Please design one crossmember that serves in three places along the frame of a radio-controlled model truck; that makes 600 a year. It ties two steel channel rails together.

Datum: the frame's centre line at the rails' half height; x across, y forward. The rails' webs face each other 55 mm apart. Between their flanges there is 13 mm of height, and the flange edges stand 44 mm apart. Two M2.5 screws come through each web at y ±3.5, reaching up to 4.5 mm in.

At the front place a bumper is held by two M3 screws along y at x ±6. The truck can push against a wall with 135 N.

At the other two places, leads and lock cables run lengthwise on both sides of the centre, and the leads' plugs must pass. There, each way is lined with a soft oval bush, 9 x 6 mm inside with a 0.6 mm wall. The truck works outdoors in the wet.

One shape has to do three jobs: hold the rails square, carry a bumper and let plugs through. I mill it from 6061-T6 and anodise it against the wet.

It is 55 mm long, to butt on both webs, and 12 mm high, which leaves 0.5 mm to each flange. The ends are 14 mm deep, so that the two screws, 7 mm apart, have metal round them and resist racking. Their threads go 7 mm in. The middle narrows to 7 mm, which is still over two diameters of thread for the bumper's M3 screws.

The cable ways are ovals of 10.3 x 7.3 mm, the bush plus 0.05 mm all round, centred at x ±14.5. They leave 2.35 mm above and below. With 67.5 N on each bumper screw, the stress at the screws and at the ways is about 20 MPa, so the narrow middle is safe. Large radii lead from the thin middle to the deep ends.

CAD program (FreeCAD, mm):

```python
"""Crossmember."""

import FreeCAD as App
import Part
from FreeCAD import Vector

RUN = 0.05
RAIL_X = 30
RAIL_H = 18
RAIL_T = 2.5
WEB_X = RAIL_X - RAIL_T
MEMBER_H = RAIL_H - 2 * RAIL_T - 1
MEMBER_SCREWS = (-3.5, 3.5)
CABLE_HOLE_X = 14.5
PLUG_WAY, BUSH_WALL = (9, 6), 0.6  # passes a servo's plug, 8 x 2.7, and a JST PH plug, 5.8 x 4.5
X, Y = Vector(1, 0, 0), Vector(0, 1, 0)
SIDES = (-1, 1)


def both_sides(half):
    """The corners of a right half, and their mirror images."""
    return [*half, *((-x, y) for x, y in reversed(half))]


def plug_way(wider, u):
    half = (PLUG_WAY[0] - PLUG_WAY[1]) / 2
    r = PLUG_WAY[1] / 2 + wider
    a, b = u - half, u + half
    wire = Part.Wire([
        Part.LineSegment(Vector(a, -7, -r), Vector(b, -7, -r)).toShape(),
        Part.Arc(Vector(b, -7, -r), Vector(b + r, -7, 0), Vector(b, -7, r)).toShape(),
        Part.LineSegment(Vector(b, -7, r), Vector(a, -7, r)).toShape(),
        Part.Arc(Vector(a, -7, r), Vector(a - r, -7, 0), Vector(a, -7, -r)).toShape(),
    ])
    return Part.Face(wire).extrude(Y * 14)


def end_threads(rows, depth=7):
    return [Part.makeCylinder(2.5 / 2, depth, Vector(s * WEB_X, y, 0), X * -s) for s in SIDES for y in rows]


corners = both_sides([(12, -3.5), (20, -7), (WEB_X, -7), (WEB_X, 7), (20, 7), (12, 3.5)])
points = [Vector(x, y, -MEMBER_H / 2) for x, y in corners]
part = Part.Face(Part.makePolygon(points + points[:1])).extrude(Vector(0, 0, MEMBER_H))
for x, radius in ((12, 10), (20, 6)):
    part = part.makeFillet(radius, [e for e in part.Edges
                                    if abs(abs(e.CenterOfMass.x) - x) < 1e-3 and abs(e.Length - MEMBER_H) < 1e-3])

cuts = end_threads(MEMBER_SCREWS)
cuts += [Part.makeCylinder(3 / 2, 14, Vector(x, -7, 0), Y) for x in (-6, 6)]  # for the bumper
cuts += [plug_way(BUSH_WALL + RUN, s * CABLE_HOLE_X) for s in SIDES]  # for cables and their plugs

result = part.cut(cuts)
Part.show(result)
```
